A robot's forearm turns by 200° each way, and its cables pass through the hollow input shaft of the reducer that turns it. That shaft spins at up to 5,000 rpm. A fixed tube has to keep the two apart.

- Fixed end: a 26 H7 bore, 4 mm deep, in the forearm's aluminium casting. From its floor a 22 mm hole leads on into the forearm.
- Shaft: 14 mm bore, beginning 1 mm from the mouth of that seat and ending at 53 mm. It is slid over the tube during assembly.
- The free end stands at least 5 mm clear of the shaft, where a plastic guard, made to suit, snaps on afterwards.
- Inside: seven leads and tubes, 49 mm² in section together. They must twist freely, so they may fill 45% at most.
- One for each robot, 300 robots a year.

At 45% fill, 49 mm² needs a bore of at least 11.8 mm, inside a 14 mm shaft that mustn't touch. That leaves about a millimetre on each side for wall and gap together, so the tube is steel: C45, turned from bar, reamed, and coated with PTFE for the cables.

The bore is 12.3 mm, filled to 41%. The wall is 0.5 mm, and 0.35 mm of air remains round the 13.3 mm outside.

A 4 mm thick flange, 26.04 mm across, presses into the casting and holds the tube square without screws. The cables enter through it over a 3.5 mm radius.

The tube reaches 59 mm from the flange, 6 mm past the shaft. A small barb there holds the guard. At 13.9 mm across it still passes through the shaft, so the reducer can go on after the sleeve is pressed in.

The model, in CadQuery:

```python
"""J4 cable sleeve. Pressed into the forearm.."""

import cadquery as cq

LEAD_IN = 0.5
TIGHT = 0.02  # the flange's interference in its bore, on the radius
J4_SLEEVE_D = 26
J4_SLEEVE_T = 4
J4_SLEEVE_L = 59
J4_SLEEVE_TUBE = (13.3, 12.3)
SLEEVE_BARB = 0.3
BARB_L = 2


def barbed_end(tube, end):
    """A sleeve's free end at z = end, from the bore outward."""
    r, bore = tube[0] / 2, tube[1] / 2
    return [(bore, end), (r - 0.1, end), (r + SLEEVE_BARB, end - 1.4), (r + SLEEVE_BARB, end - BARB_L), (r, end - BARB_L)]


FLANGE_R = J4_SLEEVE_D / 2 + TIGHT
J4_SLEEVE_PROFILE = [
    *barbed_end(J4_SLEEVE_TUBE, J4_SLEEVE_L),
    (J4_SLEEVE_TUBE[0] / 2, 0),
    (FLANGE_R, 0),
    (FLANGE_R, LEAD_IN - J4_SLEEVE_T),
    (FLANGE_R - LEAD_IN, -J4_SLEEVE_T),
    (J4_SLEEVE_TUBE[1] / 2, -J4_SLEEVE_T),
]

result = (
    cq.Workplane("XZ")
    .polyline(J4_SLEEVE_PROFILE)
    .close()
    .revolve(360, (0, 0, 0), (0, 1, 0))
    # the bore's rounded mouth in the flange
    .faces("<Z")
    .edges(cq.selectors.RadiusNthSelector(0))
    .fillet(3.5)
)
```
